Chassis of a 16 g indoor toy quadcopter. Datum: floor, centre of the rotor square; z up, mm.

- Motors: 6 x 14, upright at x, y ±18, front faces z 15.8. Two 0.4 leads leave each rear cap and rise on the side facing the centre.
- Battery: 15 x 19 x 7.5, long side along y, top z 10. A 2 mm foam pad, squeezed to 1.3, lies between it and the board.
- Circuit board: underside z 11.3; slots 1.2 wide at x ±9.35.
- Lamps: four, shining down through the floor of the arms, 18.3 out on the diagonals.
- Screws: four, 1.4 x 6, heads 2.7, driven from below, 15.3 out on the diagonals, into bosses starting at z 12.1.
- Top cover: meets at z 9.5; waist 22, hollow sides R18.6, pods Ø8.8. Each pod has an outward catch, 3 wide and 0.9 high, reaching 5.15 from the motor axis.
- Above the rim: charge socket at +y, underside z 11.9; switch lever at -x, underside z 12.4.
- Load: 0.75 m fall, 0.12 J.
- 200,000 a year, coloured without paint.

This part must locate motors, battery and board in one piece, so I mould it in ABS with 1 mm walls and a straight pull.

- The tub's floor is at z 2.5, which puts the battery's top at z 10. It measures about 15.6 x 19.7 inside, so its walls locate the pack.
- Each motor stands at z 1.8 on crossed ribs. The cup's bore starts at 6.2 mm, and four crush ribs on a 5.8 mm circle grip the can. A 2.4 mm duct takes both leads.
- Posts carry the board at z 11.3, and 1 mm keys enter its slots with 0.1 mm of play each side.
- Screw heads seat at z 8.9, which leaves 8.9 + 6 - 12.1 = 2.8 mm of thread in the bosses.
- A sprung loop outside each pod overlaps the catch by 0.35 mm. Behind the loop's legs only the upper mould half can form the pod's wall. If it narrowed there like the rest of the pod, from radius 4.40 at the rim to 4.23 at the knee, z 6.9, an undercut of 0.17 mm would spoil the straight pull. So the wall behind the legs widens downward instead, to radius 4.45 at the knee.
- Sills close the gaps below the socket and the lever. The switch sill stops 0.5 mm under the lever.

The feet still need a drop test.

CAD program (build123d, mm):

```python
"""Lower shell."""

import functools
import math
from build123d import *

PITCH = 36  # between neighbouring motor axes
ARM = PITCH / math.sqrt(2)
SEAM = 9.5  # where the shells meet, above the floor
WALL = 1
DRAFT = 1.5
WAIST = 22
SIDE_R = 18.6  # the four hollow sides
SIDE_AT = WAIST / 2 + SIDE_R
ARM_END = 23.6  # the arms run into the pods
MOTOR_D = 6
MOTOR_FOOT = 1.8
GRIP_D, GRIP_L, GRIP_LEAD = MOTOR_D - 0.2, 1.5, 0.9  # four pointed ribs crush on each end of the can
POD_R = 4.4
CATCH_H = 0.9
CATCH_PLAY = 0.2
RIB_T = 0.9
GATE_W, GATE_ANGLE = 2.4, 14  # the upper shell's gate laps under that shell's rim, so many degrees round the hollow side from the switch
TRAY_DEPTH, TRAY_EDGE_R = 2.8, 1.8
TUB_W, TUB_L, TUB_R, TUB_BOTTOM, TUB_EDGE_R = 17.8, 21.9, 2, 1.5, 1.5
TUB_FLOOR = TUB_BOTTOM + WALL
VENTS, VENT_PITCH, VENT_L, VENT_W = 5, 3, 10, 1.2
RING_H, CUP_R, CUP_TOP, CUP_BOTTOM = 1.8, 4.15, 6.4, 3.2
CUP_BORE = MOTOR_D + 0.2  # clears the can
RIB_OUT, RIB_W, CROSS_Z, PIP_D = 4.6, 1.8, 0.3, 1.6
LOOP_IN, LOOP_T, LOOP_W, LOOP_GAP = 4.8, 1, 5.6, 3.4
LOOP_ROOT, LOOP_BAR = SEAM - 3.6, 1  # the legs bend about 2 % as the bar rides over the catch
LOOP_TOP = SEAM + CATCH_H + CATCH_PLAY + LOOP_BAR
DUCT_W, DUCT_OUT, DUCT_FLOOR = 2.4, 4, MOTOR_FOOT - 0.5  # one duct takes both motor leads, under the can and up its side
FUNNEL_W, FUNNEL_H, DUCT_COVER_W, DUCT_COVER_OUT = 3.8, 1.2, 4.4, 4.9  # its mouth forgives 20 degrees of the motor's turn
SCREW_R, SCREW_SEAT, SCREW_HOLE, WELL_D = 15.3, SEAM - 0.6, 1.6, 3
POST_D = 3.6  # carry the board
TONGUE_AT, TONGUE_T, TONGUE_L = 8.5, 1.4, 1.2  # carry the board's waist and locate the upper shell
KEY_AT = 9.35
KEY_D = 1
LAMP_R, LAMP_WINDOW = 18.3, 1
RELIEF_W, RELIEF_DEPTH = GATE_W + 0.8, 0.7  # in the rim, takes the stub of the upper shell's gate so that the seam closes
CELL_T = 7.5
PAD_T, PAD_SQUEEZE = 2, 0.7  # covers the whole pouch, holds it down on the tub's floor and lets it swell by a tenth
PAD_Z = TUB_FLOOR + CELL_T
BOARD_Z = PAD_Z + PAD_T - PAD_SQUEEZE
BOARD_T = 0.8
BOARD_TOP = BOARD_Z + BOARD_T
SWITCH_SILL = BOARD_TOP - 0.2  # carries the lower shell's gate, whose scar stays clear of the lever; the keys end level with it
CHARGE_LAMP = (9.2, 4)  # under the board beside the switch: out from the middle, and along that side
PORTS = (  # notches in the canopy: side, place along it, width, top, and top of the lower shell's sill in the notch
    (90, 0, 8.4, BOARD_TOP + 3, BOARD_TOP - 0.5),  # charge socket
    (180, 0, 3.4, BOARD_TOP + 1.4, SWITCH_SILL),  # switch
    (180, -CHARGE_LAMP[1], 1.2, BOARD_Z, None))  # charge lamp
LEAD_D = 0.4
LEAD_OUT = 1
UP = (Align.CENTER, Align.CENTER, Align.MIN)
DOWN = (Align.CENTER, Align.CENTER, Align.MAX)


def lean(height, angle=DRAFT):
    """How far a drafted wall moves over that height."""
    return height * math.tan(math.radians(angle))


def on_arms(radius):
    """One place on each arm, x pointing outward: rear left, rear right, front right, front left."""
    return PolarLocations(radius, 4, 45)


def level(z):
    return Plane.XY.offset(z)


def hollow_sides(wall, way):
    """The four drafted cones that take the sides out of a shell above (1) or below (-1) the seam."""
    with BuildPart() as sides:
        with Locations(Location((0, 0, SEAM - 2 * way), (90 - 90 * way, 0, 0))):
            with PolarLocations(SIDE_AT, 4):
                Cone(SIDE_R + wall - lean(2), SIDE_R + wall + lean(12), 14, align=UP)
    return sides.part


def crush_rib(length=GRIP_L):
    """A square-edged crest along z on x = 0, with a lead-in at its top."""
    root = CUP_BORE - GRIP_D
    with BuildPart() as rib:
        with BuildSketch():
            Polygon((0, 0), (root, -root), (root, root), align=None)
        extrude(amount=length + GRIP_LEAD)
        split(bisect_by=Plane((0, 0, length), z_dir=(GRIP_LEAD, 0, -root)))
    return rib.part


def in_wall(side, along):
    """A place in the wall of one hollow side, x pointing outward."""
    return Locations(Rot(0, 0, side) * Pos(WAIST / 2 - WALL / 2, along))


def at_gate():
    """The outer edge of the seam at the upper shell's gate, x pointing outward."""
    return Pos(-SIDE_AT, 0, SEAM) * Rot(0, 0, 180 - GATE_ANGLE) * Pos(-SIDE_R, 0)


def tray(wall=0.0):
    """The shallow X of the lower shell; with a wall, the room inside it."""
    with BuildPart() as dish:
        with Locations((0, 0, SEAM - TRAY_DEPTH + wall)):
            Cylinder(ARM_END, TRAY_DEPTH, align=UP)
        add(hollow_sides(wall, -1), mode=Mode.SUBTRACT)
        fillet(dish.faces().sort_by(Axis.Z)[0].edges().sort_by(SortBy.LENGTH)[-4:], TRAY_EDGE_R - wall)
    return dish.part


def tub(wall=0.0):
    """The battery tub; with a wall, the room inside it."""
    with BuildPart() as box:
        with BuildSketch(level(SEAM)):
            RectangleRounded(TUB_W - 2 * wall, TUB_L - 2 * wall, TUB_R - wall)
        extrude(amount=TUB_BOTTOM + wall - SEAM, taper=1)
        fillet(box.faces().sort_by(Axis.Z)[0].edges(), TUB_EDGE_R - wall)
    return box.part


def loop_front():
    """The snap loop as seen from outside: two legs and a bar, drafted from the seam."""
    half, gap, bar = LOOP_W / 2, LOOP_GAP / 2, LOOP_TOP - LOOP_BAR
    with BuildPart() as front:
        with BuildSketch(Plane.YZ) as outline:
            side = [(gap, bar), (gap + lean(bar - LOOP_ROOT, 1), LOOP_ROOT), (half - lean(SEAM - LOOP_ROOT, 1), LOOP_ROOT),
                    (half, SEAM), (half - lean(LOOP_TOP - SEAM, 1), LOOP_TOP)]
            Polygon(*side, *[(-y, z) for y, z in reversed(side)], align=None)
            fillet(outline.vertices().group_by(Axis.Y)[-1], 0.8)
        extrude(amount=LOOP_IN + 2 * LOOP_T)
    return front.part


def loop_side():
    """The snap loop from the side: a knee, the springy leg, and a lead-in that rides over the catch."""
    out, knee = LOOP_IN + LOOP_T, LOOP_ROOT + LOOP_BAR
    with BuildPart() as side:
        with BuildSketch(Plane.XZ) as outline:
            Polygon((2, LOOP_ROOT), (out - lean(SEAM - LOOP_ROOT, 1), LOOP_ROOT), (out, SEAM), (out - lean(LOOP_TOP - SEAM, 0.6), LOOP_TOP),
                    (LOOP_IN + 0.3, LOOP_TOP), (LOOP_IN, LOOP_TOP - 0.5), (LOOP_IN - lean(LOOP_TOP - knee, 0.6), knee), (2, knee), align=None)
            fillet(outline.vertices().group_by(Axis.Y)[0].sort_by(Axis.X)[-1], 0.9)
        extrude(amount=LOOP_W, both=True)
    return side.part


@functools.cache
def lower_pod():
    """Ring, cup, ribbed foot and snap loop of one pod, about the motor axis."""
    with BuildPart() as loop:
        add(loop_side())
        with Locations((0, 0, LOOP_ROOT)):  # the pod's wall behind the legs widens downward, as only the upper mould half reaches it
            Cone(POD_R + lean(SEAM - LOOP_ROOT, 1), POD_R, SEAM - LOOP_ROOT, align=UP)
        add(loop_front(), mode=Mode.INTERSECT)
    with BuildPart() as pod:
        with BuildSketch(Plane.XZ.rotated((0, 0, 180))):
            Polygon((0, SEAM), (0, CUP_BOTTOM), (CUP_R - lean(CUP_TOP - CUP_BOTTOM), CUP_BOTTOM), (CUP_R, CUP_TOP),
                    (POD_R - lean(RING_H), SEAM - RING_H), (POD_R, SEAM), align=None)
        revolve()
        for angle, inner in ((0, DUCT_COVER_OUT + 0.2), (90, RIB_OUT)):  # four ribs, which meet below the motor as a cross
            with BuildPart(mode=Mode.PRIVATE) as rib:
                with BuildSketch(level(SEAM)):
                    with Locations(((RIB_OUT - inner) / 2, 0)):
                        RectangleRounded(RIB_OUT + inner, RIB_W, 0.5, rotation=angle)
                extrude(amount=CROSS_Z - SEAM, taper=0.7)
                fillet(rib.faces().sort_by(Axis.Z)[0].edges(), 0.3)
            add(rib.part)
        Cone(PIP_D / 2 - 0.1, PIP_D / 2, CROSS_Z + 0.4, align=UP)
        fillet(pod.faces().sort_by(Axis.Z)[0].edges(), 0.2)
        with BuildSketch(level(SEAM - WALL)):  # cover of the lead duct
            with Locations((-DUCT_COVER_OUT / 2, 0)):
                RectangleRounded(DUCT_COVER_OUT, DUCT_COVER_W, 1)
        extrude(amount=CUP_BOTTOM - SEAM + WALL, taper=0.7)
        add(loop.part)
    return pod.part


@functools.cache
def lower_pod_room():
    with BuildPart() as room:
        bore_r = CUP_BORE / 2 + lean(SEAM - MOTOR_FOOT, 0.6)
        with BuildSketch(Plane.XZ):
            Polygon((0, MOTOR_FOOT), (CUP_BORE / 2, MOTOR_FOOT), (bore_r, SEAM - 0.3), (bore_r + 0.2, SEAM), (0, SEAM), align=None)
        revolve()
        with Locations((0, 0, MOTOR_FOOT)):
            with PolarLocations(GRIP_D / 2, 4, 45):  # on the cup's wall, between the ribs of the foot
                add(crush_rib(CUP_BOTTOM - MOTOR_FOOT + GRIP_L), mode=Mode.SUBTRACT)
        with BuildSketch(level(DUCT_FLOOR)):
            with Locations((-DUCT_OUT, 0)):
                RectangleRounded(DUCT_OUT - LEAD_OUT + LEAD_D, DUCT_W, 0.3, align=(Align.MIN, Align.CENTER))
        extrude(amount=SEAM - DUCT_FLOOR, taper=-0.6)
        for z, width in ((SEAM - FUNNEL_H, DUCT_W), (SEAM, FUNNEL_W)):
            with BuildSketch(level(z)):
                Rectangle(bore_r + 0.1, width, align=(Align.MAX, Align.CENTER))
        loft()
    return room.part


@functools.cache
def lower_outside():
    with BuildPart() as outside:
        add(tray())
        add(tub())
        with on_arms(ARM):
            add(lower_pod())
        with BuildSketch(level(SEAM)):
            with on_arms(SCREW_R):
                Circle(POST_D / 2)
        extrude(amount=BOARD_Z - SEAM, taper=1)
        with Locations((0, 0, SEAM)):
            with PolarLocations(TONGUE_AT + TONGUE_T / 2, 2):
                Box(TONGUE_T, TONGUE_L, BOARD_Z - SEAM, align=UP)
        with Locations((0, 0, BOARD_Z)):  # keys, tapered to lead the board in
            with PolarLocations(KEY_AT, 2):
                Cone(KEY_D / 2, KEY_D / 2 - 0.1, SWITCH_SILL - BOARD_Z, align=UP)
        for side, along, width, _, sill in PORTS:  # sills close the notches below socket and switch
            if sill:
                with BuildSketch(level(SEAM)):
                    with PolarLocations(SIDE_AT, 1, side):
                        Circle(SIDE_R + WALL - 0.02)
                        Circle(SIDE_R, mode=Mode.SUBTRACT)
                    with in_wall(side, along):
                        Rectangle(3 * WALL, width - 0.1, mode=Mode.INTERSECT)
                extrude(amount=sill - SEAM)
        with Locations((WALL / 2 - WAIST / 2, 0, SEAM)):  # under the switch, tongue and key are one with the sill
            for inner, width, top in ((TONGUE_AT, TONGUE_L, BOARD_Z), (KEY_AT, RIB_T, SWITCH_SILL)):
                Box(WAIST / 2 - WALL / 2 - inner, width, top - SEAM, align=(Align.MIN, Align.CENTER, Align.MIN))
        with Locations((0, 0, SCREW_SEAT)):
            with on_arms(SCREW_R):
                Cone(WELL_D / 2 + lean(3), WELL_D / 2, 3, align=DOWN, mode=Mode.SUBTRACT)
                Cylinder(SCREW_HOLE / 2, BOARD_Z - SCREW_SEAT, align=UP, mode=Mode.SUBTRACT)
        with Locations((0, 0, SEAM - TRAY_DEPTH + WALL)):
            with on_arms(LAMP_R + 0.2):
                Cone(LAMP_WINDOW / 2 + lean(2, 3), LAMP_WINDOW / 2, 2, align=DOWN, mode=Mode.SUBTRACT)
        with BuildSketch(level(TUB_FLOOR)):
            with GridLocations(0, VENT_PITCH, 1, VENTS):
                SlotOverall(VENT_L, VENT_W)
        extrude(amount=-2 * WALL, taper=-3, mode=Mode.SUBTRACT)
    return outside.part


@functools.cache
def lower_room():
    with BuildPart() as room:
        add(tray(WALL))
        with Locations((0, 0, SEAM)):
            with on_arms(SCREW_R):  # bulkheads round the screw wells
                Box(WELL_D + 2 * WALL - 0.2, 10, 10, mode=Mode.SUBTRACT)
            with PolarLocations(TONGUE_AT + TONGUE_T, 2):  # feet of the tongues
                Box(2 * TONGUE_T, TONGUE_L, 10, mode=Mode.SUBTRACT)
        add(tub(WALL))
        with on_arms(ARM):
            add(lower_pod_room())
        with BuildSketch(Plane(at_gate())):  # relief in the rim
            with Locations((-WALL / 2, 0)):
                Rectangle(2 * WALL, RELIEF_W)
        extrude(amount=-RELIEF_DEPTH, taper=3)
    return room.part


with BuildPart() as shell:
    add(lower_outside())
    add(lower_room(), mode=Mode.SUBTRACT)

result = shell.part
```
